A recovery pinger, 15 mm in diameter with a 48 mm body and 16 g in mass, lies crosswise in the flooded tail of an underwater vehicle. It is put into its holder on the bench. Datum is the nose tip on the hull axis, x aft, z up: the pinger's centre line is at x = 1238, z = −14. Two 4 mm stainless rods, 17 mm to each side of the middle, carry it; their lower ends lie at x = 1235, z = −33, and they rise forward at 23° to the horizontal. The tail's inside is round, with 58 mm radius at x = 1250. Rods and holder are joined for good. The yearly need is two.

The pinger lies crosswise above two sloping rods in a small space, which suits sintered PA12: it is one piece, nearly weightless in water and proof against the sea.

Two barrels, each 22 mm across and 44 mm long, lie one above the other. Their centres are 19.2 mm apart, so they merge along a neck 10.7 mm wide. The upper one holds the pinger in a 15.6 mm bore, and 44 mm grips nearly all of its body.

A boss on the aft side takes an M4 threaded insert for a set screw. The bore is shifted 0.3 mm aft, so the screw presses the pinger against the fore wall at its true centre line.

The lower barrel has two sloping holes of 4.3 mm, which leaves 0.15 mm round each rod for adhesive. Each rod sits 11 mm deep, ample for 16 g.

CAD program (CadQuery, mm):

```python
"""Pinger cradle."""

import math
import cadquery as cq

BOND = 0.15  # elastic adhesive
PINGER_X, PINGER_Z, PINGER_D, CRADLE_D, CRADLE_L = 1238, -14, 15, 22, 44
CRADLE_X, CRADLE_Z = 1235, -33
STAY_D = 4
STAY_Y = 17
STAY_SLOPE = 23
SLIDE = 0.6  # play on the diameter in printed bores
CLEAR = {2.5: 2.9, 3: 3.4, 4: 4.5, 5: 5.5, 6: 6.6}
INSERT_L = 6

STAY_WAY = cq.Vector(-math.cos(math.radians(STAY_SLOPE)), 0, math.sin(math.radians(STAY_SLOPE)))
STAY_FEET = [cq.Vector(CRADLE_X, side * STAY_Y, CRADLE_Z) for side in (-1, 1)]
PINGER_SET_X = PINGER_X + PINGER_D / 2
SET_INSERT_Z = 7.5


def rod_along_y(d, x, z):
    return cq.Workplane("XZ", origin=(x, 0, z)).circle(d / 2).extrude(CRADLE_L / 2, both=True)


def insert_hole(body, d, place, clear_below=3.0):
    """The seat of a heat-set insert from the workplane down, with room for the screw's tip."""
    return body.copyWorkplane(place).cboreHole(CLEAR[d], d + 1, INSERT_L, INSERT_L + clear_below)


set_screw_boss = (
    cq.Workplane("YZ", origin=(PINGER_SET_X - 4, 0, PINGER_Z))
    .circle(10 / 2)
    .extrude(SET_INSERT_Z + 4)
)

cradle = (
    rod_along_y(CRADLE_D, PINGER_X, PINGER_Z)
    .union(rod_along_y(CRADLE_D, CRADLE_X, CRADLE_Z))
    .union(set_screw_boss)
    .cut(rod_along_y(PINGER_D + SLIDE, PINGER_X + SLIDE / 2, PINGER_Z))
)
for foot in STAY_FEET:
    stay = (
        cq.Workplane(cq.Plane(origin=foot, xDir=(0, 1, 0), normal=STAY_WAY))
        .circle(STAY_D / 2 + BOND)
        .extrude(CRADLE_D)
    )
    cradle = cradle.cut(stay)

result = insert_hole(
    cradle, 4, cq.Workplane("YZ", origin=(PINGER_SET_X + SET_INSERT_Z, 0, PINGER_Z))
)
```
